Anglers run their bait boats through weed. This part surrounds a propeller, lets water in and keeps weed off it.

Datum: the aft face of the drive's end cap, on the shaft's axis, z aft.
- The cap is 41 mm across, with a centring ring 36.7 mm across and 2.5 mm high. Screws of 2.9 mm enter the drive at x ±26.
- Propeller: 35 mm across, its hub from z = 74.6 to 88; the shaft ends at z = 95.
- The part is fitted and removed from astern, with the propeller in place.
- The keel's underside is 25 mm above the axis, and the boat's stern is at z = 104.
- Loads: knocks against stones and the bank.
- It must fit the port and the starboard drive.
- 40,000 a year.

The guard has to slip over the propeller, so its narrowest bore, at the cap, is 37 mm: 1 mm clear of the blades all round and a close fit on the centring ring. A lead-in cone helps it over both. From there it widens to 44 mm outside at z = 99, past the shaft's end and 3 mm under the keel. The widening also serves as draft, so the core draws out astern.

Water enters through ten slots, about 6 mm wide, from z = 12 to 68. They stop short of the propeller, which turns in a closed ring with about 2 mm of clearance at the blades' tips. The slots' outer edges are rounded by 0.5 mm.

ABS with a 2 mm wall takes knocks and moulds cheaply. Each slot is drawn along x or y, whichever is nearer, so the two mould halves form six and two slides the other four. Ears 11 mm deep carry the screws. The shape is symmetrical, so one mould serves both sides.

CAD program (FreeCAD, mm):

```python
"""Weed guard. Slotted cage and ring shroud; it seats on the cap at z = 0."""

import math
import FreeCAD as App
import Part
from FreeCAD import Vector

CLEAR_29 = 3.3
POD_EAR_Y, POD_EAR_D = 26, 7.4
CAP_D = 41
GUARD_L, GUARD_D, GUARD_WALL, GUARD_EAR = 99, 44, 2, 11
SLOT_COUNT, SLOT_W, SLOT_FROM, SLOT_TO = 10, 6, 12, 68


def tan(degrees):
    return math.tan(math.radians(degrees))


def sin(degrees):
    return math.sin(math.radians(degrees))


def cos(degrees):
    return math.cos(math.radians(degrees))


def rounded(length, width, r, x, at):
    """A rounded rectangle around at (y, z) in the plane at x, its length along y."""
    a, b, c = length / 2, width / 2, r * (1 - cos(45))

    def p(u, v):
        return Vector(x, at[0] + u, at[1] + v)

    return Part.Wire([edge.toShape() for edge in (
        Part.LineSegment(p(r - a, -b), p(a - r, -b)),
        Part.Arc(p(a - r, -b), p(a - c, c - b), p(a, r - b)),
        Part.LineSegment(p(a, r - b), p(a, b - r)),
        Part.Arc(p(a, b - r), p(a - c, b - c), p(a - r, b)),
        Part.LineSegment(p(a - r, b), p(r - a, b)),
        Part.Arc(p(r - a, b), p(c - a, b - c), p(-a, b - r)),
        Part.LineSegment(p(-a, b - r), p(-a, r - b)),
        Part.Arc(p(-a, r - b), p(c - a, c - b), p(r - a, -b)),
    )])


def taper(d, z0, z1, draft, at=(0, 0)):
    """A round boss or core pin, d across at z0, that narrows by its draft toward z1."""
    high = abs(z1 - z0)
    return Part.makeCone(d / 2, d / 2 - high * tan(draft), high, Vector(*at, z0), Vector(0, 0, z1 - z0))


def block(length, width, r, x0, x1, draft, at):
    """A block with round corners, of that size at x0, that narrows by its draft toward x1."""
    less = abs(x1 - x0) * tan(draft)
    return Part.makeLoft([
        rounded(length, width, r, x0, at),
        rounded(length - 2 * less, width - 2 * less, max(r - less, r / 3), x1, at),
    ], True, True)


def pod_ears():
    return [(x, 0) for x in (-POD_EAR_Y, POD_EAR_Y)]


def guard_slots():
    """Each slot of the weed guard is drawn along x or y, whichever lies nearer."""
    slots, r = [], CAP_D / 2 - 0.3
    for a in (360 / SLOT_COUNT * (k + 0.5) for k in range(SLOT_COUNT)):
        way = 90 * round(a / 90)
        middle, out = (r * sin(a - way), (SLOT_FROM + SLOT_TO) / 2), r * cos(a - way)
        slot = block(SLOT_W * cos(a - way) - 0.5, SLOT_TO - SLOT_FROM - 0.5, 1.3, out - 7, out + 7, -2, middle)
        slots.append(slot.rotated(Vector(0, 0, 0), Vector(0, 0, 1), way))
    return slots


r0, r1 = CAP_D / 2, GUARD_D / 2
guard = Part.makeCone(r0, r1, GUARD_L).cut(Part.makeCone(r0 - GUARD_WALL, r1 - GUARD_WALL, GUARD_L))
guard = guard.makeFillet(0.6, [e for e in guard.Edges if e.BoundBox.ZMin > GUARD_L - 0.01])

guard = guard.cut(guard_slots())
outside = max((f for f in guard.Faces if isinstance(f.Surface, Part.Cone)), key=lambda face: face.Area)
# the slots' rims, without the seam and the end circles of the cone
rims = [e for e in outside.Edges if e.BoundBox.ZMin > SLOT_FROM / 2 and e.BoundBox.ZMax < SLOT_TO + 10]
guard = guard.makeFillet(0.5, rims)

ears = Part.makeBox(2 * POD_EAR_Y, 3, GUARD_EAR, Vector(-POD_EAR_Y, -1.5, 0))
ears = ears.multiFuse([Part.makeCylinder(POD_EAR_D / 2, GUARD_EAR, Vector(*at, 0)) for at in pod_ears()])
ears = ears.cut(Part.makeCylinder(r0 - 1, GUARD_EAR))
guard = guard.fuse(ears).removeSplitter()

guard = guard.cut([taper(CLEAR_29, GUARD_EAR, 0, -0.6, at) for at in pod_ears()])
guard = guard.cut(taper(2 * (r0 - GUARD_WALL) + 1, 0, 1, 40))  # lead-in over the propeller and the cap's pilot

result = guard
Part.show(result)
```
